A welded machine frame stands on levelling feet with M16 threads, and at each inner foot something has to carry the load from the thread into the frame's bottom rail. The rail is a 140 square steel tube with a 6 wall, outer corners of radius 12 and an 18 hole on its centreline for the foot's thread to rise through; a locknut tightens from below. On an uneven floor a 1 t bay may rest on two feet, so allow 5 kN on each. The yearly need is 120.

Tapped straight into the 6 wall, an M16 thread would have only three turns. A 12 thick plate under the rail doubles that. With half the thread's length in shear, 5,000 / (π x 14.7 x 12 x 0.5) = 18 MPa, which is little for S235.

The plate is 80 square. The rail's flat underside is 140 - 2 x 12 = 116 wide, so 18 stays free on each side for a fillet weld. The load pushes the plate against the tube, and the weld only holds it in place. Corners of radius 8 let the weld run round without a stop.

It is cut by laser and tapped, then tumbled to break its edges. Being square with a central hole, it can't be welded on the wrong way round.

CAD program (OpenSCAD, mm):

```openscad
// Foot pad.

$fn = 96;

FOOT_PLATE_T = 12;
eps = 0.01;


module plate(width, height, thickness, radius) {
    linear_extrude(thickness)
        offset(r = radius)
            square([width - 2 * radius, height - 2 * radius], center = true);
}


difference() {
    plate(80, 80, FOOT_PLATE_T, 8);
    translate([0, 0, -eps])
        cylinder(d = 16, h = FOOT_PLATE_T + 2 * eps);
}
```
